Please design the port aileron of a 3.5 m wing. It swings 20 degrees each way on a 2 mm steel wire.

Datum: the hinge axis, x outboard from the linkage, y aft. The recess in the wing runs from x = -60.8 to 532.8, with a round front of 12.8 mm radius inboard and 9.9 mm outboard. The aileron completes the wing's section: 24 mm thick at the hinge and 69 mm behind it inboard, 18 and 51 mm outboard. Two wing lugs, 8 mm wide and 4.5 mm in radius, reach the axis at x = 100 and 330. The wire's bushes are 3.5 mm outside and 3 mm long.

A control horn 3 mm thick enters from below at x = 0 to 3, y = 4 to 22, up to 3 mm above the axis. The servo can put 2.5 N m through it; air load is about 14 N. Rain gets in. 60 a year.

Weight counts, and the section tapers, so I sinter it in PA12 as one hollow body with 0.9 mm skins and paint it.

The nose is round about the hinge axis, 12 mm in radius inboard and 9.1 outboard. It keeps 0.8 mm from the recess through the whole swing. Flat faces run back to a 1.4 mm trailing edge, and the last 16% is solid.

An 8 mm rib at the linkage holds the horn in a close pocket. Beside it the closed skin encloses about 1,000 mm², so 2.5 N m gives 2,500 / (2 × 1,000 × 0.9) = 1.4 MPa of shear.

Slots 8.8 mm wide clear the lugs, with solid nylon round them. Four bushes are pressed in, one at each end and one beside each lug. The wire's hole is 2.4 mm, so only the bushes touch it. A 5 mm hole through all the ribs lets out loose powder, then air. It cannot drain the aileron: it lies at the height of the axis, so with the aileron level, rain would stand up to 12 - 0.9 - 2.5 = 8.6 mm deep below it. So each of the five bays between the ribs has an 8 mm drain hole through the lower skin, 6 mm behind the axis and at the bay's inboard end, where the floor is lowest. It must be that wide: surface tension carries about 30 / 3 = 10 mm of water over a 3 mm hole, but only 30 / 8 = 3.8 mm over an 8 mm one, which is no more than the hanging drop itself. At the rim of the hole beside the horn, the skin's shear becomes a pull of 4 × 1.4 = 5.6 MPa, against about 45 MPa that sintered PA12 bears.

CAD program (build123d, mm):

```python
"""Port aileron."""

import math
from build123d import *

FIT = 0.2
LEAD_IN = 0.6
ROOT_X = 160
BREAK_X = 750
TIP_X = 1750
ROOT_CHORD, BREAK_CHORD, TIP_CHORD = 336, 316, 195
WING_FOIL = (0.16, 0.04)  # thickness and camber, NACA 4416
TRAILING = 1.4
RIB_T = 1.8
END_RIB_T = 3
AILERON_HINGE = 0.76
AILERON_LINK_X = 1060
AILERON_SPAN = (-60, 532)
AILERON_LUGS = (100, 330)
HINGE_HOLE_D = 2.4
LUG_W = 8
LUG_R = 4.5
SURFACE_SKIN = 0.9
HINGE_BUSH, BUSH_GRIP, LUG_PLAY = (3.5, 2.05, 3), 0.04, 0.4  # the bush: outside, bore, long
HORN_T = 3
HORN_TANG = (4, 22, 3)
DRAIN_D, DRAIN_Y, DRAIN_XS = 8, 6, (-49, 14, 114, 344, 442)  # one at the inboard end of each bay, where the floor is lowest


def block(x=(-2000, 2000), y=(-2000, 2000), z=(-1000, 1000)):
    return Solid.make_box(x[1] - x[0], y[1] - y[0], z[1] - z[0], Plane((x[0], y[0], z[0])))


def rod(start, end, d):
    way = Vector(end) - Vector(start)
    return Solid.make_cylinder(d / 2, way.length, Plane(start, z_dir=way))


def turned(profile, place=Location()):
    """A body of revolution about the place's z; profile: (radius, z)."""
    return place * Solid.revolve(Face(Wire.make_polygon([(r, 0, z) for r, z in profile])), 360, Axis.Z)


def seat(place, d, depth, lead_in=LEAD_IN):
    """A bore down the place's z, with a lead-in at its mouth."""
    r = d / 2
    return turned([(0, 0.5), (r + lead_in + 0.5, 0.5), (r, -lead_in), (r, -depth), (0, -depth)], place)


def post(place, d, low, high):
    return place * rod((0, 0, low), (0, 0, high), d)


def camber(f, chord, foil):
    return foil[1] * chord * ((0.8 * f - f * f) / 0.16 if f < 0.4 else (0.2 + 0.8 * f - f * f) / 0.36)


def half_thickness(f, chord, foil, trailing=TRAILING):
    return 5 * foil[0] * chord * (0.2969 * f ** 0.5 - 0.126 * f - 0.3516 * f ** 2 + 0.2843 * f ** 3 - 0.1036 * f ** 4) + trailing / 2 * f


def wing_chord(x):
    if x <= BREAK_X:
        return ROOT_CHORD + (BREAK_CHORD - ROOT_CHORD) * (x - ROOT_X) / (BREAK_X - ROOT_X)
    return BREAK_CHORD + (TIP_CHORD - BREAK_CHORD) * (x - BREAK_X) / (TIP_X - BREAK_X)


def aileron_hinge(x):
    return Vector(x, AILERON_HINGE * wing_chord(x), camber(AILERON_HINGE, wing_chord(x), WING_FOIL))


def aileron_size(along):
    """Nose radius and chord behind the hinge."""
    chord = wing_chord(AILERON_LINK_X + along * AILERON_WAY.X)
    return half_thickness(AILERON_HINGE, chord, WING_FOIL), (1 - AILERON_HINGE) * chord


PORT, STARBOARD = Rot(0, 90, 0), Rot(0, -90, 0)  # turn z to port or to starboard
AILERON_WAY = (aileron_hinge(TIP_X) - aileron_hinge(BREAK_X)).normalized()


def hollow(room, kept):
    """What is taken out of a body: the room less the frames, ribs and bosses that stay."""
    return room - kept


def moving_bushes(span, lugs):
    """The mouths of the bushes' seats, in the aileron's ends and on the outboard side of each lug's slot; z points out of the seat."""
    return [Pos(span[0], 0, 0) * STARBOARD, *(Pos(at + LUG_W / 2 + LUG_PLAY, 0, 0) * STARBOARD for at in lugs), Pos(span[1], 0, 0) * PORT]


def bush_seat(place):
    return seat(place, HINGE_BUSH[0] - BUSH_GRIP, HINGE_BUSH[2], LEAD_IN / 2)


def surface_body(size, span, wall=0.0):
    sections = []
    for along in span:
        r, chord = size(along)
        lean = math.asin((r - TRAILING / 2) / chord)
        r, end = r - wall, chord * (0.84 if wall else 1)
        y, z = r * math.sin(lean), r * math.cos(lean)
        tail = z - (end - y) * math.tan(lean)
        points = [(along, y, z), (along, end, tail), (along, end, -tail), (along, y, -z)]
        sections.append(Wire([*Wire.make_polygon(points, close=False).edges(), Edge.make_three_point_arc(points[-1], (along, -r, 0), points[0])]))
    return Solid.make_loft(sections, ruled=True)


size = aileron_size
span = AILERON_SPAN
lugs = AILERON_LUGS

ribs = [block(x=(at - LUG_W / 2 - 2, at + LUG_W / 2 + 2)) for at in lugs] + [block(x=(-2.5, HORN_T + 2.5)), block(x=(span[1] - 100, span[1] - 100 + RIB_T))]
mouths = moving_bushes(span, lugs)
with BuildPart() as surface:
    add(surface_body(size, span))
    add(hollow(surface_body(size, (span[0] + END_RIB_T, span[1] - END_RIB_T), SURFACE_SKIN), [*ribs, *(post(mouth, 7, -HINGE_BUSH[2] - 1.5, 0) for mouth in mouths)]), mode=Mode.SUBTRACT)
    add([block((at - LUG_W / 2 - LUG_PLAY, at + LUG_W / 2 + LUG_PLAY), (-30, LUG_R + 1)) for at in lugs], mode=Mode.SUBTRACT)
    add([bush_seat(mouth) for mouth in mouths], mode=Mode.SUBTRACT)
    add(rod((span[0] - 1, 0, 0), (span[1] + 1, 0, 0), HINGE_HOLE_D), mode=Mode.SUBTRACT)
    add(rod((span[0] - 1, 27, 0), (span[1] + 1, 27, 0), 5), mode=Mode.SUBTRACT)  # way for powder and air through the ribs
    add([post(Pos(x, DRAIN_Y, 0), DRAIN_D, -20, -5) for x in DRAIN_XS], mode=Mode.SUBTRACT)  # rain drains through the lower skin
    add(block((-FIT / 2, HORN_T + FIT / 2), (HORN_TANG[0] - FIT / 2, HORN_TANG[1] + FIT / 2), (-30, HORN_TANG[2])), mode=Mode.SUBTRACT)

result = surface.part
```
